The roof shell of a small camera drone has a narrow slit in its nose. It needs a dark filler that looks like a sensor window; nothing looks or shines through it.

- The slit is a notch in the shell's lower edge, 9.4 mm wide and 1.4 mm high, with upper corners of 0.6 mm radius.
- The edge of the shell below closes the notch from underneath.
- The shell's wall is 1.1 mm thick there, with at least 3 mm free behind it.
- The filler goes in from inside, before the shells are closed, and must not stand out of the nose.
- It carries no load. Use is in dry air, 0 to 40 °C.
- 60,000 a year.

The piece only has to fill the slit neatly and stay dark. Smoked polycarbonate is coloured right through, so it needs no paint that could chip at the edges, and 60,000 a year suit a small injection mould.

The bar is 9.3 x 1.3 mm, which leaves about 0.05 mm on each side in the slit. Its upper corners have a radius of 0.55 mm to follow the notch. The lower two are sharp, because the notch is square there, where it meets the shell below: with the upper corners' radius, each would leave an open corner about 0.3 mm deep, measured diagonally, and the slit would not be neatly filled. The mould may round these two to a radius of 0.1 mm at most, which leaves about 0.1 mm open. The bar is 1.6 mm thick against a wall of 1.1 mm. Set level with the nose or just behind it, at least 0.5 mm stands out inside, and a line of glue can grip there without reaching the visible face. The sides are straight, with no draft, so the gap stays even; at a depth of 1.6 mm the piece still leaves the mould.

The model, in FreeCAD:

```python
"""Nose window."""

import FreeCAD as App
import Part
from FreeCAD import Vector

NOSE_SLIT = (9.4, 1.4)

half, high = NOSE_SLIT[0] / 2 - 0.05, NOSE_SLIT[1] - 0.1
window = Part.makeBox(2 * half, 1.6, high, Vector(-half, 0, 0))

# The lower corners are sharp, as the notch is square where it meets the shell below
upper = [e for e in window.Edges
         if abs(e.CenterOfMass.z - high) < 1e-4 and abs(abs(e.CenterOfMass.x) - half) < 1e-4]
window = window.makeFillet(0.55, upper)

result = window
Part.show(result)
```
